- Job: joins the removable top deck of a bench instrument to one side wall, and gives the deck an earth point.
- Datum: the line where the deck's underside meets the plane of the wall's inner face, at mid-depth.
- Deck: 1.5 mm DC01 sheet, painted. Nothing may show on its top.
- Wall: 2 mm sheet. Four M4 screws come through it from outside, 15.5 mm below the datum, at 97 and 134 mm to either side of the middle. Only the outside can be reached.
- Earth point: M4 stud, 13 mm below the datum, 115 mm to the right of the middle, seen from inside.
- Room: 300 mm front to back. Within 100 mm of the middle, an inner frame stands 7 mm from the wall and reaches to 3.5 mm below the deck.
- Load: half the deck's weight, about 10 N, and a hand leaning with 50 N.
- Dry indoor air, some solvent vapour.
- 300 a year.

The screws are driven blind from outside, so the threads must be captive, and the deck's top must stay clean. An angle does both: its top leg is spot-welded under the deck, and its upright takes four M4 clinch nuts in 5.4 mm holes. Ordinary spot welds would dent the top, so a broad flat copper electrode goes on that side, and any mark left is ground flush before coating.

It is laser-cut from 1.5 mm DC01 and bent once. The same steel and thickness as the deck make even spot welds. The top leg is 14 mm wide, of which 11 mm lies flat beyond the bend. The upright is 24 mm high, which leaves 8.5 mm of sheet below the screws' centres for the nuts.

One strip 290 mm long carries all four nuts and stays inside the 300 mm. At 1.5 mm thick, both legs pass the inner frame. A 4 mm hole takes the pressed earth stud. Powder coating follows welding, so the seam is covered too. The nuts and the stud are pressed in before it and their threads masked, with a bare ring 10 mm across round the stud on the inside; paint there could insulate the earth lead from the deck.

The model, in OpenSCAD:

```openscad
// Deck bracket.

$fn = 96;

CLINCH_HOLE_M4 = 5.4;
DECK_T = 1.5;
DECK_SCREWS_Y = [-134, -97, 97, 134];
DECK_SCREW_DROP = 17;
DECK_BRACKET_L = 290;
DECK_BRACKET_W = 14;
DECK_BRACKET_H = 24;
DECK_EARTH_AT = [-115, -13];  // y, z
eps = 0.01;

// Rectangle left of and below the origin, with its corner there rounded.
module rounded_corner(w, h, r) {
    hull() {
        translate([-r, -r]) circle(r);
        translate([-w, -h]) square([w, h - r]);
        translate([-w, -h]) square([w - r, h]);
    }
}

// Section of sheet bent at a radius of its thickness.
module folded(t, w, h) {
    difference() {
        rounded_corner(w, h, 2 * t);
        translate([-t, -t]) rounded_corner(w, h, t);
    }
}

// Hole through the upright leg, from its outer face.
module drill(y, z, d) {
    translate([eps, y, z])
        rotate([0, -90, 0])
            cylinder(d = d, h = DECK_T + 2 * eps);
}

difference() {
    rotate([90, 0, 0])
        linear_extrude(DECK_BRACKET_L, center = true)
            folded(DECK_T, DECK_BRACKET_W, DECK_BRACKET_H);
    for (y = DECK_SCREWS_Y)
        drill(y, DECK_T - DECK_SCREW_DROP, CLINCH_HOLE_M4);
    drill(DECK_EARTH_AT[0], DECK_EARTH_AT[1], 4);  // for an earth stud
}
```
